- Three metal sleeves, 6 across, carry heater and sensor leads out through the door of a vacuum chamber. An O-ring of 6 x 1.5 seals each one in a pocket of the door, 8.3 across and 2.1 deep. This part keeps the rings in their pockets.
- Datum: the middle sleeve, on the door's outer face. The others are 11 to each side.
- The sleeves end 3 outside the door's face.
- The door has M3 threads 20 to each side, 7.5 deep.
- Terminal blocks begin 31 to each side.
- No steady load: the vacuum draws the rings inward.
- The door reaches 150 °C. Wires pass close by and must not be cut.
- It must come off for a change of rings. 30 a year.

The rings seal on the sleeves: (8.3 − 6) / 2 = 1.15 of room for a 1.5 cord squeezes them by 23 %. The plate therefore presses on nothing. It only shuts three pockets, and two M3 screws are enough.

It is stainless 304, which bears 150 °C unpainted, cut flat by laser, then deburred and passivated. Corners of 3 and tumbled edges spare the wires.

At 3 thick it ends flush with the sleeves. The three holes are 6.2: they slide over sleeves that the door has already placed, and leave only 0.1 all round, through which a 1.5 cord can't creep.

The outline is 50 x 14. That covers the pockets with 2.8 to spare above and below, and stops 6 short of the terminal blocks.

The part in build123d (millimetres):

```python
"""Gland plate. Shuts the rings round the three sheaths into the door."""

import itertools
from build123d import *

CLEAR = {3: 3.4, 4: 4.5, 5: 5.5, 6: 6.6}
FREE_PLAY = 0.2
AXIS_Z = 415
CHUCK_Z = 410
SHEATH_D = 3
SHEATH_Y = 11
END_SLEEVE_D = 6
SHEATH_Z = CHUCK_Z + SHEATH_D / 2
GLAND_PLATE = (50, 14, 3)
GLAND_T = 3
CUT, MIDDLE = Mode.SUBTRACT, ((0, 0),)


def both(size, about=0):
    return about - size, about + size


def grid(*axes):
    """Every combination of the coordinates; each is a number or several."""
    return list(itertools.product(*[a if isinstance(a, (tuple, list)) else (a,) for a in axes]))


def row(count, pitch, about=0):
    return [about + (k - (count - 1) / 2) * pitch for k in range(count)]


SHEATHS, GLAND_HOLES = grid(row(3, SHEATH_Y), SHEATH_Z - AXIS_Z), grid(both(20), SHEATH_Z - AXIS_Z)


def rod(d, z0, z1, at=MIDDLE, on=Plane.XY, mode=Mode.ADD):
    with Locations(*[on.location * Pos(u, v, (z0 + z1) / 2) for u, v in at]):
        Cylinder(d / 2, abs(z1 - z0), mode=mode)


def drill(d, z0, z1, at=MIDDLE, on=Plane.XY):
    rod(d, z0, z1, at, on, CUT)


def slab(w, h, corner, z0, z1, at=MIDDLE, on=Plane.XY, mode=Mode.ADD):
    with BuildSketch(on.offset(z0)) as sketch:
        with Locations(*at):
            RectangleRounded(w, h, corner)
    extrude(sketch.sketch, amount=z1 - z0, dir=on.z_dir, mode=mode)


with BuildPart() as part:
    slab(*GLAND_PLATE, 0, GLAND_T)
    drill(END_SLEEVE_D + FREE_PLAY, 0, GLAND_T, [(y, 0) for y, _ in SHEATHS])
    drill(CLEAR[3], 0, GLAND_T, [(y, 0) for y, _ in GLAND_HOLES])

result = part.part
```
